Design the seat for the navigation lidar on top of a driverless truck's sensor tower.

Datum: the floor of the steel tray that closes the tower's head, and the front edge of the tray's cable opening. The opening is 96 mm wide; in front of it the tray goes on for 20 mm. The lidar's foot is 84 mm across, with its centre 44 mm ahead of the opening's edge and 106 mm up, on the middle line. It must be tilted 35° toward the nose. Four M4 screws on a 73 mm circle, at 45° to the truck's axis, go in from the lidar's side through its 7 mm flange.

The lead comes up through the tray's opening and enters the foot at its centre. A plastic cowl, 204 mm wide inside, covers everything; its skin passes 0.5 mm above the seat, with a hole for the lidar.

The lidar weighs 450 g and is 84 mm high; allow for 5 g of shock. The map depends on the seat keeping its angle. 200 a year.

The angle must come from the part itself and not from adjustment, so it is built into one fold. The bracket is 4 mm S235, laser cut and bent once: an upright leg of about 136 mm on the tray, and a seat that falls away toward the nose at 35°. It is welded down just in front of the cable opening.

At 110 mm wide it spans the opening and carries the whole screw circle. The seat is 88 mm long and supports the foot past all four screws. These go into M4 threads in the sheet, because nobody can hold a nut under the cowl.

A 26 mm hole in the seat lets the lead into the foot. A 20 x 42 mm slot in the leg brings it through from the opening behind.

At 5 g the lidar pulls with 22 N at its middle, 42 mm off the seat and so 140 mm above the tray. A shock along the truck bends the leg most at its foot: 3.1 N m on 293 mm³, about 11 MPa, where S235 yields at 235.

The part in build123d (millimetres):

```python
"""Lidar bracket, drawn in its place on the truck: x runs across, the nose lies toward -y, and z is up from the ground.

The floor of the tray is at z = 1821, and the front edge of its cable opening at y = -904.
"""

import math
from build123d import *

COVER_T = 3
TOWER_TOP = 1818
TOWER_T = 3
LIDAR_AT = (-950, 1930)
LIDAR_TILT = 35
X, Y, Z = Vector(1, 0, 0), Vector(0, 1, 0), Vector(0, 0, 1)
ADD = Mode.ADD
CUT = Mode.SUBTRACT
UPWARD = (Align.CENTER, Align.CENTER, Align.MIN)


def pins(d, spots, way, length, mode=ADD):
    with Locations(*[Plane(tuple(spot), z_dir=way) for spot in spots]):
        Cylinder(d / 2, length, align=UPWARD, mode=mode)


def holes(d, spots, way=Z, depth=100):
    """Holes from each spot along way; a hole at a screw's nominal size is tapped."""
    pins(d, spots, way, depth, CUT)


def outline(points, plane=Plane.XY):
    """A closed figure; a third number rounds that corner."""
    with BuildSketch() as figure:
        Polygon(*[p[:2] for p in points], align=None)
        for p in points:
            if len(p) > 2:
                fillet(figure.vertices().sort_by_distance((*p[:2], 0))[0], p[2])
    face = figure.face()
    return plane * (face if face.normal_at().Z > 0 else -face)


def rectangle(x0, x1, y0, y1, r=0, plane=Plane.XY):
    return outline([(x, y, r) if r else (x, y) for x, y in ((x0, y0), (x1, y0), (x1, y1), (x0, y1))], plane)


def polar(d, angles, *z):
    return [(d / 2 * math.cos(math.radians(a)), d / 2 * math.sin(math.radians(a)), *z) for a in angles]


def ring(d, count, first=0, *z):
    return polar(d, [first + 360 * k / count for k in range(count)], *z)


def at(point, way=Z, across=None):
    """A place whose z axis points along way."""
    way = Vector(way)
    return Location(Plane(tuple(point), x_dir=across or (Y * way.X if abs(way.X) > 0.99 else X), z_dir=way))


def flat(z):
    return Location((0, 0, z))


def on(place, spots, z=0, flip=False):
    """Places for screws on a placed piece, heads toward its +z (or its -z)."""
    return [place * Location((x, y, z), (180 * flip, 0, 0)) for x, y, *_ in spots]


def inset_corner(a, b, c, sideways, deep):
    """The corner b of the outline a, b, c, moved to the left of the way round."""
    n1, n2 = (Vector(p[1] - q[1], q[0] - p[0]).normalized() for p, q in ((a, b), (b, c)))
    move = (n1 + n2) / (1 + n1.dot(n2))
    return b[0] + sideways * move.X, b[1] + deep * move.Y


def folded(path, t, r, plane=Plane.XY):
    """The section of a folded sheet that lies t thick to the left of path; r is the inside radius."""
    near, far = [], []
    for k, b in enumerate(path):
        a = path[k - 1] if k else (2 * b[0] - path[1][0], 2 * b[1] - path[1][1])
        c = path[k + 1] if k < len(path) - 1 else (2 * b[0] - a[0], 2 * b[1] - a[1])
        turn = (b[0] - a[0]) * (c[1] - b[1]) - (b[1] - a[1]) * (c[0] - b[0])
        bent = 0 < k < len(path) - 1
        near.append((*b, *[r + t * (turn > 0)] * bent))
        far.append((*inset_corner(a, b, c, t, t), *[r + t * (turn < 0)] * bent))
    return outline(near + far[::-1], plane)


LIDAR_BOLTS = ring(73, 4, 45)
LIDAR = at((0, *LIDAR_AT), Z.rotate(Axis.X, LIDAR_TILT))
LIDAR_SEAT = LIDAR * flat(-COVER_T - 0.5)

corner, front = (tuple((LIDAR_SEAT * Location((0, v))).position)[1:] for v in (52, -36))
with BuildPart() as p:
    extrude(folded([(corner[0], TOWER_TOP + TOWER_T), corner, front], 4, 4, Plane.YZ), 55, both=True)
    extrude(rectangle(-10, 10, 1848, 1890, 5, Plane.XZ.offset(-corner[0])), 5, both=True, mode=CUT)
    holes(26, [LIDAR_SEAT.position], -LIDAR.z_axis.direction, 5)
    holes(4, [place.position for place in on(LIDAR_SEAT, LIDAR_BOLTS)], -LIDAR.z_axis.direction, 5)

result = p.part
```
